Three PVC-covered wires, 1.4 mm thick and side by side at 1.8 mm pitch, leave an IP67 housing through a round-ended window 6.6 mm wide and 3.0 mm high, and the exit must be watertight. The window pierces a 1.7 mm wall and is split down its middle between two shells, whose joint gaskets end at its upper and lower edges, halfway through the wall. Inside the wall the room is 8 mm wide, and a circuit board begins 1.05 mm from the inner face, with the wires soldered to it, so a tug on the lead must not reach the solder. No screw is close by, which means that the seal may press the shells apart only lightly. Plan for 50,000 a year.

Two leaks have to be closed: along the wires and round the window. Moulding TPU directly onto the PVC deals with the first, because it bonds to all three over 3 x π x 1.4 x 4.1 = 54 mm². Separate holes pushed over wires only 0.4 mm apart would leave webs too thin to seal.

For the second, a full-face squeeze would push the shells open. The body is therefore 0.1 mm clear of the window all round, and only one bead touches. It has a 0.45 mm radius, stands 0.2 mm beyond the window's edge and sits at mid-wall, where the joint gaskets meet it.

Inside, a 7.7 x 4.8 mm anchor, 0.9 mm thick, is larger than the window. It carries a pull into the wall and still leaves 0.15 mm to the board. Outside, the body runs on for 1.5 mm to support the wires where they bend. The gate is on the anchor, away from the bead.

The model, in CadQuery:

```python
"""Grommet. Moulded onto the three PVC wires, to which it bonds over 54 mm2. Its bead seals in the window, and its anchor takes a pull on the lead
into the housing's wall, ahead of the solder joints; z = 0 is that wall's inner face, and z points into the housing."""

import cadquery as cq

WALL = 1.7  # the seal's groove and a land each side of it
PLAY = 0.1  # round the units in their seats
RUN = 0.15  # at each side of the anchor
KEEL_Y = 5.7
LEAD_IN = 0.3
SQUEEZE = 0.2  # of the bead, beyond the window's edge
WIRE_D = 1.4
WIRE_PITCH = 1.8
WINDOW_Y, WINDOW_H, GROMMET_OUT, ANCHOR_T, ANCHOR_H = 3.3, 3, 1.5, 0.9, 4.8
BEAD_R = 0.45  # the grommet seals on one narrow bead, since no screw stands near to hold the shells against it
ROOM_Y = KEEL_Y - WALL  # half the width of the room inside the wall
TAB_W = 2 * (ROOM_Y - RUN)

body = (
    cq.Workplane("XY")
    .slot2D(2 * (WINDOW_Y - PLAY), WINDOW_H - 2 * PLAY)
    .extrude(-WALL - GROMMET_OUT)
    .faces("<Z")
    .chamfer(LEAD_IN)
)

line_x = WINDOW_Y + SQUEEZE - BEAD_R  # half the length of the bead's centre line
line_r = WINDOW_H / 2 + SQUEEZE - BEAD_R  # the radius of its ends
end_x = line_x - line_r
line = (
    cq.Workplane("XY", origin=(0, 0, -WALL / 2))
    .moveTo(-end_x, -line_r)
    .lineTo(end_x, -line_r)
    .threePointArc((line_x, 0), (end_x, line_r))
    .lineTo(-end_x, line_r)
    .threePointArc((-line_x, 0), (-end_x, -line_r))
    .close()
)
# the bead, in line with the ends of the joint seals
bead = (
    cq.Workplane("YZ", origin=(-end_x, -line_r, -WALL / 2))
    .circle(BEAD_R)
    .sweep(line, transition="transformed")
)

anchor = cq.Workplane("XY").rect(TAB_W, ANCHOR_H).extrude(ANCHOR_T).edges("|Z").fillet(1)

result = (
    body.union(bead)
    .union(anchor)
    .faces(">Z")
    .workplane(origin=(0, 0, 0))
    .rarray(WIRE_PITCH, 1, 3, 1)
    .hole(WIRE_D)
)
```
